A robot's spatula needs a straight link between its holder and its blade. The holder has a socket 10 mm in bore and 25 mm deep, whose bottom is the datum; the blade's steel tang, 12 mm wide and 4 mm thick, lies centred on the same axis, starts at 105 mm and runs outward, and must overlap the link by about 18 mm. Stirring presses on the blade's flat side with up to 28 N, 276 mm from the datum, in hot fat and steam and under daily washing. The shop needs 200 a year.

The socket fixes the diameter, so the question is whether 10 mm is strong enough and how the tang joins.

The worst bending is at the socket's mouth: 28 N × 251 mm = 7.0 Nm. On a 10 mm round that is 72 MPa, about a third of 304's yield. Bright bar in 304 therefore serves as it comes, at 9.98 mm, and welds well at both ends.

The bar is 123 mm long. Over the last 18 mm I mill away everything above a plane 2 mm off the axis. The 4 mm tang lies on that flat with its own middle on the axis, so blade and holder stay in line. The 3 mm of bar left under it is too weak alone, so the weld also runs round the tang's end. The flat is about 9 mm wide and the tang 12 mm, which leaves a ledge on each side for the weld.

A 0.5 mm chamfer starts it into the socket.

The model, in OpenSCAD:

```openscad
// Stem.

$fn = 96;

eps = 0.01;

LEAD_IN = 0.5;
FLANGE_REACH = 74;
COUPLING_LONG = 26;
HOLDER_LONG = 34;
STEM_IN = 25;
STEM_D = 10;
STEM_END = 232;
TANG_LAP = 18;
TANG_THICK = 4;

STEM_START = FLANGE_REACH + COUPLING_LONG + HOLDER_LONG - STEM_IN;

length = STEM_END - STEM_START;
r = STEM_D / 2 - 0.01;

module stem() {
    difference() {
        rotate_extrude()
            polygon([
                [0, 0], [r - LEAD_IN, 0], [r, LEAD_IN],
                [r, length - 1], [r - 1, length], [0, length]
            ]);
        translate([-9, -TANG_THICK / 2, length - TANG_LAP])
            cube([18, 9 + TANG_THICK / 2, TANG_LAP + eps]);
    }
}

stem();
```
